At the back of a welding cart stand two side frames, which carry the push handles. Each frame needs a brace halfway up, which also holds a cable hook.

Interfaces:
- Two upright 25 mm square steel tubes, with 180 mm between their facing sides. The brace joins them permanently.
- The hook's back plate is 5 mm thick, with two holes for M5 screws, 24 mm apart on a level line. Their middle lies 93 mm from the front upright.
- The screws go in from the outside. There is no access for nuts once the frame stands on the cart.

Loads:
- 100 N of cable, up to 66 mm out from the hook's back.
- 400 N of push on a handle, along the cart, which sways the frame.

The frame is powder coated. 600 braces a year.

Using the uprights' own section keeps the joints simple: 25 mm square S235 tube with a 2.5 mm wall, sawn square to 180 mm and welded in flush.

The hook's screws need threads in the tube itself. One wall holds only three turns of M5, so both walls are drilled and tapped in one pass, and a 30 mm screw reaches through the plate into both. The cable's 100 N at 66 mm makes 6.6 N m. The hook's plate bears on the tube's flat down to where its corner begins to round, 8.5 mm under the screws, so each screw is pulled with 6,600 / 8.5 / 2 = 388 N.

The holes lie 81 and 105 mm from the front end, close to the middle. Sway bends the bar most at its welded ends and hardly at all there, so they cost little strength. They also let the air out when the ends are welded shut.

The part in build123d (millimetres):

```python
"""Rack mid bar."""

import math
from typing import NamedTuple
from build123d import *

FRAME_WALL = 2.5
TUBE_R = 4
RACK = 25
RACK_FRONT = 1252.5
RACK_REAR = 1457.5
HOOK_PITCH = 24
MID_HOOK_Y = 1358
PITCH = {3: 0.5, 4: 0.7, 5: 0.8, 6: 1.0, 8: 1.25}
CUT = Mode.SUBTRACT


def oblong(width, height, x=0, y=0, radius=0):
    return [(x + u * width / 2, y + v * height / 2, radius) for u, v in ((-1, -1), (1, -1), (1, 1), (-1, 1))]


def segments(corners):
    """The lines (start, end) and arcs (start, middle, end) round a closed list of corners (x, y) or (x, y, radius)."""
    points, turns = [Vector(c[0], c[1]) for c in corners], []
    for k, corner in enumerate(corners):
        here, radius = points[k], corner[2] if len(corner) > 2 else 0
        if not radius:
            turns.append((here,))
            continue
        back, on = (points[k - 1] - here).normalized(), (points[(k + 1) % len(points)] - here).normalized()
        half = math.acos(back.dot(on)) / 2
        reach = radius / math.tan(half)
        turns.append((here + back * reach, here + (back + on).normalized() * (radius / math.sin(half) - radius), here + on * reach))
    out = []
    for turn, following in zip(turns, turns[1:] + turns[:1]):
        out += [turn] * (len(turn) == 3) + [(turn[-1], following[0])] * ((turn[-1] - following[0]).length > 1e-6)
    return out


def shape(figure):
    """The face of a list of corners, or of a circle (x, y, diameter)."""
    if not isinstance(figure[0], tuple):
        return Face(Wire.make_circle(figure[2] / 2, Plane((figure[0], figure[1], 0))))
    face = Face(Wire([Edge.make_line(*s) if len(s) == 2 else Edge.make_three_point_arc(*s) for s in segments(figure)]))
    return face if face.normal_at().Z > 0 else -face


def sketch(outline, holes=()):
    with BuildSketch() as profile:
        add(shape(outline))
        if holes:
            add([shape(h) for h in holes], mode=CUT)
    return profile.sketch


def prism(outline, z0, z1, holes=(), plane=Plane.XY, mode=Mode.ADD):
    extrude(plane.offset(z0) * sketch(outline, holes), amount=z1 - z0, dir=plane.z_dir, mode=mode)


class Hole(NamedTuple):
    at: tuple
    along: tuple
    d: float
    depth: float
    kind: str = "drill"  # or tap, ream, flat (a counterbore)
    blind: bool = False
    sink: float = 0
    fine: float = 0  # pitch, if it isn't the coarse one

    @property
    def pitch(self):
        return self.fine or PITCH[self.d]

    @property
    def core(self):
        return round(self.d - self.pitch, 1) if self.kind == "tap" else self.d

    @property
    def drilled(self):
        """Depth at full diameter."""
        return self.depth + (0 if not self.blind else 2 * self.pitch if self.kind == "tap" else 1 if self.kind == "ream" else 0)


def drill(holes):
    cutters = []
    for h in holes:
        r, core = h.d / 2, h.core / 2 - 0.1 * (h.kind == "ream")
        mouth = [(0, -1), (h.sink / 2, -1), (h.sink / 2, 0), (r, h.sink / 2 - r)] if h.sink else [(0, -1), (r, -1)]
        floor = [(core, h.depth), (core, h.drilled)] if h.drilled > h.depth else []
        point = h.drilled + core / math.tan(math.radians(59)) * (h.blind and h.kind != "flat")
        cutters.append(Plane(h.at, z_dir=h.along).location * Solid.revolve(Plane.XZ * shape([*mouth, (r, h.depth), *floor, (0, point)]), 360, Axis.Z))
    add(cutters, mode=CUT)


class Tube(NamedTuple):
    """Square tube along z from 0; a mitre lengthens its +x side."""
    side: float
    length: float
    holes: list = ()
    mitres: tuple = (0, 0)


def across(side, spots, d, kind="drill", face="+y", walls=2):
    """Holes into one face of a square tube, at (offset, z), through one wall or both."""
    out = Vector({"+x": (1, 0, 0), "-x": (-1, 0, 0), "+y": (0, 1, 0), "-y": (0, -1, 0)}[face])
    return [Hole(tuple(out * side / 2 + Vector(abs(out.Y) * u, abs(out.X) * u, z)), tuple(-out), d, side if walls == 2 else FRAME_WALL + 1, kind) for u, z in spots]


HOOK_SCREWS = (-HOOK_PITCH / 2, HOOK_PITCH / 2)
RACK_MID_BAR = Tube(RACK, RACK_REAR - RACK_FRONT - RACK, across(RACK, [(0, MID_HOOK_Y + v - RACK_FRONT - RACK / 2) for v in HOOK_SCREWS], 5, "tap"))
tube = RACK_MID_BAR

with BuildPart() as part:
    half, (a, b) = tube.side / 2, (math.tan(math.radians(m)) for m in tube.mitres)
    prism(oblong(tube.side, tube.side, radius=TUBE_R), -half, tube.length + half, [oblong(*[tube.side - 2 * FRAME_WALL] * 2, radius=TUBE_R - FRAME_WALL)])
    wide = half + 1
    prism([(-wide, wide * a), (wide, -wide * a), (wide, tube.length + wide * b), (-wide, tube.length - wide * b)], -wide, wide, plane=Plane.XZ, mode=Mode.INTERSECT)
    if tube.holes:
        drill(tube.holes)

result = part.part
```
